At each end of a 2 mm steel rod, this piece joins the rod to a toy's swinging arm and serves as the arm's pivot. Datum: the rod's axis, at the arm's outer face. The arm is 3 mm thick and has an open hook with a 5.5 mm seat on the axis, and a 1.4 mm pilot for a 2 mm screw 11 mm ahead. A fixed wall lies 6 mm inboard, and the piece must keep the arm off it while both swing through 54 degrees. A link's end, 6.25 mm in radius, moves just outboard of the arm, centred 21.5 mm ahead and 9.7 above. The rod can be cut to any length. A finger on the tray loads each pivot with 12 N. Pupils fit 40,000 of these a year by hand.

Three jobs, gripping the rod, carrying the arm and spacing it from the wall, go into one moulding. HDPE stretches over the rod, so a 1.9 mm bore holds it by 0.1 mm of interference. A cone at the hub's end guides the rod in.

The hub is 5.4 mm across and 5.7 mm long. It fills the hook and ends 0.3 mm from the wall, which sets the arm's side play. Spread over the arm's 3 mm, 12 N gives 12/(5.4 x 3) = 0.7 MPa.

The lever lies flat on the arm, 6 mm wide and 5 mm thick, with a 2.3 mm hole for the screw, which makes arm and rod turn together. Its tip stays 1.7 mm clear of the link's end.

The mould parts where lever meets arm, with 1 degree of draft on the lever and 0.5 on the hub. Pockets from the hidden side keep the lever's walls near 1.6 mm, so it doesn't sink.

The part in CadQuery (millimetres):

```python
"""Crank. The lever lies on the arm at z = 0; the hub runs through the arm's hook up to the wall."""

import cadquery as cq

PLY = 3
GRIP = 0.1  # the bore is this much smaller than the rod
LEAD_IN = 0.4
SMALL_HOLE = 2.3
ROD_D = 2
ROD_CHAMFER = 0.3
INSIDE = 30  # half the width between the walls
OUTSIDE = INSIDE + PLY
DRAFT = 1
ARM_X = 36
HOOK_D = 5.5
CRANK_SCREW, CRANK_END, CRANK_WIDTH, CRANK_T, CRANK_WALL = 11, 16.5, 6, 5, 1.6
WAIST, WAIST_AT, WAIST_R = 4.8, 5, 6
HUB_D, HUB_PLAY = HOOK_D - 0.1, 0.3
SIDES = (-1, 1)


def crank_lever():
    profile = (
        cq.Sketch()
        .push([(-CRANK_END / 2, 0)])
        .slot(CRANK_END, CRANK_WIDTH)
        .reset()
        .push([(-WAIST_AT, side * (WAIST / 2 + WAIST_R)) for side in SIDES])
        .circle(WAIST_R, mode="s")
        .reset()
    )
    return cq.Workplane("XY").placeSketch(profile).extrude(CRANK_T, taper=DRAFT)


hub = ARM_X + PLY - OUTSIDE - HUB_PLAY
pocket, boss = CRANK_WIDTH - 2 * CRANK_WALL, SMALL_HOLE / 2 + CRANK_WALL

hub_body = (
    cq.Workplane("XY")
    .circle(HUB_D / 2)
    .extrude(-hub, taper=DRAFT / 2)
    .faces("<Z")
    .edges()
    .chamfer(LEAD_IN)
)
crank = crank_lever().union(hub_body)

# cored from the hidden side
for start, end, width in (
    (CRANK_WIDTH / 2, CRANK_SCREW - boss, WAIST - 2 * CRANK_WALL),
    (CRANK_SCREW + boss, CRANK_END + pocket / 2, pocket),
):
    core = (
        cq.Workplane("XY")
        .center(-(start + end) / 2, 0)
        .slot2D(end - start, width)
        .extrude(CRANK_T - CRANK_WALL, taper=DRAFT)
    )
    crank = crank.cut(core)

crank = (
    crank.faces(">Z")
    .workplane(origin=(0, 0, 0))
    .hole(ROD_D - GRIP)
    .pushPoints([(-CRANK_SCREW, 0)])
    .hole(SMALL_HOLE)
)
rod_lead_in = cq.Solid.makeCone(
    ROD_D / 2 + ROD_CHAMFER, (ROD_D - GRIP) / 2, LEAD_IN, pnt=cq.Vector(0, 0, -hub)
)

result = crank.cut(cq.Workplane(obj=rod_lead_in))
```
